A pull rod hangs on this pin, which stands out from the lever of a robot's shin. With the lever's face as datum, the lever has a 20.02 mm bore, 23 mm deep, whose 3 mm floor has a 9 mm hole open to the far side. The rod with its bush, 20 mm bore and 11.5 mm long, is 12 mm wide and needs 0.4 mm of side play; it must not slip off. A fixed plate lies 16 mm in front of the lever's face, and the pin must pass it freely. The rod pulls with up to 14.7 kN, centred 7 mm from the face, and swings through 110 degrees on the pin. Make 40 a year.

Only one end is supported, so bending decides. The lead-in of the lever's bore adds 0.4 mm to the arm: 14.7 kN x 7.4 mm = 109 N m, or about 140 MPa in a 20 mm pin. Tempered 42CrMo4 takes that easily, and ground it makes a good partner for the bush, which sees 64 MPa.

The shank is ground to 19.97 mm and is 35.4 mm long: 23 mm fill the bore down to its floor, and 12.4 mm stand out, which gives the rod its 0.4 mm of play. A head of 26 mm, 2.5 mm thick, keeps the rod on. It ends 14.9 mm from the lever, 1.1 mm short of the fixed plate.

An M8 thread, 16 mm deep, lies in the seated end. A screw through the floor pulls the pin home. The pin is turned in collets, tapped and then ground.

The model, in CadQuery:

```python
"""Lever pin. Bonded into the shin's lever, and screwed to the floor of its seat.
z = 0 is the head's inner face, 12.4 mm in front of the lever's face; the shank runs along -z, into the lever."""

import cadquery as cq

PITCH = {2.5: 0.45, 3: 0.5, 4: 0.7, 5: 0.8, 6: 1, 8: 1.25}
RUNNING = 0.03

SHIN_X = 28
SHIN_T = 38
CRANK_X = 21
KNEE_ROD_X = 8.8
ROD_PLAY = 0.2
ROD_PIN = 20
LEVER_FLOOR = 3
ROD_SEAT = CRANK_X - KNEE_ROD_X + ROD_PLAY
LEVER_SEAT, PIN_THREAD = SHIN_X + SHIN_T / 2 - LEVER_FLOOR - CRANK_X, (8, 16)


def tapped(body, face, d, deep):
    """A blind thread down from the middle of a face, with the tap drill's hole under it."""
    return (
        body.faces(face).workplane(origin=(0, 0, 0)).hole(d, deep)
        .faces(face).workplane(origin=(0, 0, 0)).hole(d - PITCH[d], deep + 2 * PITCH[d])
    )


head = cq.Workplane("XY").circle((ROD_PIN + 6) / 2).extrude(2.5).faces(">Z").edges().chamfer(0.5)
shank = (
    cq.Workplane("XY")
    .circle((ROD_PIN - RUNNING) / 2)
    .extrude(-(ROD_SEAT + LEVER_SEAT))
    .faces("<Z").edges().chamfer(0.5)
)

pin = tapped(head.union(shank), "<Z", *PIN_THREAD)

result = pin
```
